This hub carries a prosthetic hand and turns by hand in a wrist ring. 300 a year; exposed to sweat.

Datum: wrist axis at the ring's front face; x forward, y to the palm, z to the thumb (mm).

- Bush: bore 18 from x = -7.8; flange face, 36 across, at x = 0.3.
- Behind x = -8: a friction washer and a steel washer, 1 thick each, a disc spring, and an M18 x 1 nut ending at -15.3. Clamp force 800 N. The steel washer must turn with the hub.
- Wires need a 12 opening through the middle.
- Chassis plate: face y = -2; M3 screws at x = 7.4 and 14.6, z = ±13.5.
- Circuit board: face y = -19; M2 screws at x = 14.6, z = ±13.
- Shell: two radial M2 screws at x = 5, on diameter 50, 23 degrees either side of the back.
- Stop pin: 2 diameter, along x, at y = -21.5.
- Load: 59 N across the hand at x = 116.

Journal, thread and thrust face must be true to one axis, so I turn the hub from 6061 bar in one piece and mill the rest. Anodising protects it from sweat.

The journal is 17.92 mm, which gives 0.08 mm of play in the bush. A flat 8.2 mm from the axis keys the steel washer, so friction can't work the nut loose. The 13 mm wire bore leaves 1.7 mm of metal under that flat.

In front, a 50 mm disc bears on the bush's flange. Two walls 8 mm thick rise from it to carry the chassis at y = -2 and the board at y = -19, and a rim joins them behind.

The 59 N tries to lever the chassis off over the walls' front end at x = 18.2. That puts about 240 N on each rear M3 screw, so these holes are tapped 6 mm deep. The stop pin is pressed into a reamed hole through disc and rim.

The model, in CadQuery:

```python
"""Wrist hub."""

import math
import cadquery as cq

DOWEL_D = 2
SPINE = 2
HUB_SCREWS = [(x, z) for x in (7.4, 14.6) for z in (13.5, -13.5)]
SHELL_SCREW_X = 5
SHELL_SCREW_ANGLES = (23, -23)
BUTTON_BOARD_Y = -19
BUTTON_SCREWS = [(14.6, 13), (14.6, -13)]
JOURNAL_D, JOURNAL_END, CABLE_BORE = 18, -16, 13
WRIST_GAP = 0.3
FLAT_TO = -8.6
JOURNAL_FLAT = 8.2
DISC_D, DISC_X, RIM_X, HUB_END, HUB_WALLS, STOP_R = 50, 3, 8, 18.2, (10, 18), 21.5


def polar(radius, angle):
    return radius * math.cos(math.radians(angle)), radius * math.sin(math.radians(angle))


COARSE = {2: 0.4, 3: 0.5}


def block(x0, x1, y0, y1, width):
    """A box between two x and two y, centred on z = 0."""
    return cq.Workplane(origin=(x0, y0, 0)).box(x1 - x0, y1 - y0, width, centered=(False, False, True))


def peg(at, along, d, length):
    return cq.Solid.makeCylinder(d / 2, length, cq.Vector(*at), cq.Vector(*along))


def cut_holes(body, holes):
    """Cuts holes of (at, along, diameter, depth, kind, mouth diameter); the taps are blind."""
    for at, along, d, depth, kind, mouth in holes:
        body = body.cut(peg(at, along, d, depth))
        if kind == "tap":
            body = body.cut(peg(at, along, d - COARSE[d], depth + 2 * COARSE[d]))
        if mouth:
            body = body.cut(cq.Solid.makeCone(mouth / 2, d / 4, mouth / 2 - d / 4, cq.Vector(*at), cq.Vector(*along)))
    return body


def radial(x, radius, angle):
    """A point round the wrist axis and the direction inward; the angle runs from the back of the hand toward the thumb."""
    c, s = polar(1, angle)
    return (x, -radius * c, radius * s), (0, c, -s)


HUB_JOURNAL = [(JOURNAL_D - 1, JOURNAL_END), (JOURNAL_D - 0.08, JOURNAL_END + 0.5), (JOURNAL_D - 0.08, WRIST_GAP), (DISC_D, WRIST_GAP)]
HUB_HOLES = [
    *(((x, -SPINE, z), (0, -1, 0), 3, 6, "tap", 3.5) for x, z in HUB_SCREWS),
    *(((x, BUTTON_BOARD_Y, z), (0, 1, 0), 2, 4.8, "tap", 2.4) for x, z in BUTTON_SCREWS),
    *((*radial(SHELL_SCREW_X, DISC_D / 2, a), 2, 4.2, "tap", 0) for a in SHELL_SCREW_ANGLES),
    ((RIM_X, -STOP_R, 0), (-1, 0, 0), DOWEL_D, RIM_X - WRIST_GAP, "ream", DOWEL_D + 0.6),
]

inner, outer = HUB_WALLS
profile = [(CABLE_BORE + 1, JOURNAL_END), *HUB_JOURNAL, (DISC_D, HUB_END), (CABLE_BORE, HUB_END), (CABLE_BORE, JOURNAL_END + 0.5)]
hub = (
    cq.Workplane("XZ")
    .polyline([(x, d / 2) for d, x in profile])
    .close()
    .revolve(360, (0, 0, 0), (1, 0, 0))
)
hub = hub.cut(block(JOURNAL_END, FLAT_TO, JOURNAL_FLAT, JOURNAL_D, 2 * JOURNAL_D))

# two walls carry the chassis and the button board; a rim joins them
around_walls = (
    cq.Workplane("YZ", origin=(DISC_X, 0, 0))
    .circle(DISC_D)
    .moveTo(-SPINE, inner)
    .lineTo(-SPINE, outer)
    .lineTo(-30, outer)
    .lineTo(-30, -outer)
    .lineTo(-SPINE, -outer)
    .lineTo(-SPINE, -inner)
    .lineTo(-14 + 4, -inner)
    .tangentArcPoint((-14, -inner + 4), relative=False)
    .lineTo(-14, inner - 4)
    .tangentArcPoint((-14 + 4, inner), relative=False)
    .close()
    .extrude(HUB_END)
)
hub = hub.cut(around_walls)
hub = hub.cut(block(RIM_X, HUB_END, -30, BUTTON_BOARD_Y, 60))
hub = hub.cut(block(RIM_X, HUB_END, -30, 0, 2 * inner))
hub = cut_holes(hub, HUB_HOLES)

result = hub
```
